Inside a prosthetic leg's shock unit, a 3.4 mm retainer plate is keyed to the end of a hollow sliding shaft, and this part holds the plate there against a spring preload of 770 N. With the plate's lower face as datum, the plate has a 16.4 mm opening, the shaft's M16 × 1 internal thread runs from 0.2 to 12.2 mm above, and at full stroke a cover lies 2.6 mm below in a 25 mm well. Air must pass through into the shaft as it slides, the space is greased, and 1,000 are needed each year.

With only 2.6 mm below the plate, the head is 2 mm thick, which leaves 0.6 mm at full stroke. It is 22 mm across, so it covers the plate's inner edge and clears the well by 1.5 mm all round.

The shank is 10 mm long and ends short of the thread's 12 mm. A relief of 14.4 mm diameter and 2 mm length under the head lets the thread run out and the head seat flat. A 10 mm hexagon goes right through: it takes the key and is also the air passage, so no separate hole is needed.

The smallest section, at the relief, is 163 - 87 = 76 mm², and the preload puts 10 MPa on it. The head is stressed more: with the load at its rim, 3.8 mm out from the relief, its root bends to 770 × 3.8 / (π × 14.4 × 2² / 6) = 97 MPa. Each step takes this off and puts it back, a swing of 49 MPa either way about a mean of 49. 7075-T6 breaks at about 570 MPa and in fatigue lasts at about 160 either way. Even if the sharp corner under the head doubles the swing, 97 / 160 + 49 / 570 = 0.69 of the limit, so it is ample and saves mass over steel. The part is turned from bar and the hexagon broached.

Nothing in the part's shape stops it from unscrewing, though each step takes the preload off it and puts it back, and if it came out the shaft could slide out of the foot. So both threads are degreased and the screw is fitted with medium thread locker, of a grade that cures on aluminium and on the shaft's stainless steel, and the locker sets before the space is greased. The 10 mm key can still undo it for service.

The model, in build123d:

```python
"""Retainer screw, drawn upside down: z = 0 is the plate's lower face, where the head seats, and the shank that goes up into the shaft points to -z."""

from build123d import *

KEEP_D = 16
KEEP_L = 10
KEEP_RELIEF_D = 14.4
KEEP_RELIEF_W = 2
KEEP_HEAD_D = 22
KEEP_HEAD_H = 2
KEEP_KEY = 10


def outline(points, plane=Plane.XZ):
    """A closed sketch; a point's third number is the radius of the arc that leads to it, positive clockwise."""
    with BuildSketch(plane) as sketch:
        with BuildLine():
            for a, b in zip(points, points[1:] + points[:1]):
                if len(b) > 2:
                    RadiusArc(a[:2], b[:2], b[2])
                else:
                    Line(a[:2], b[:2])
        make_face()
    return sketch.sketch


KEEP = [(KEEP_D / 2 - 0.7, -KEEP_L), (KEEP_D / 2, 0.7 - KEEP_L), (KEEP_D / 2, 0), (KEEP_HEAD_D / 2, 0), (KEEP_HEAD_D / 2, KEEP_HEAD_H - 0.4), (KEEP_HEAD_D / 2 - 0.4, KEEP_HEAD_H)]

# Both threads are degreased, and it goes in with medium thread locker, which sets before the space is greased
with BuildPart() as keep:
    revolve(outline([(0, -KEEP_L), *KEEP, (0, KEEP_HEAD_H)]), Axis.Z)
    with BuildSketch():  # the thread's relief
        Circle(KEEP_D / 2)
        Circle(KEEP_RELIEF_D / 2, mode=Mode.SUBTRACT)
    extrude(amount=-KEEP_RELIEF_W, mode=Mode.SUBTRACT)
    with BuildSketch():
        RegularPolygon(KEEP_KEY / 2, 6, major_radius=False)
    extrude(amount=KEEP_L, both=True, mode=Mode.SUBTRACT)

result = keep.part
```
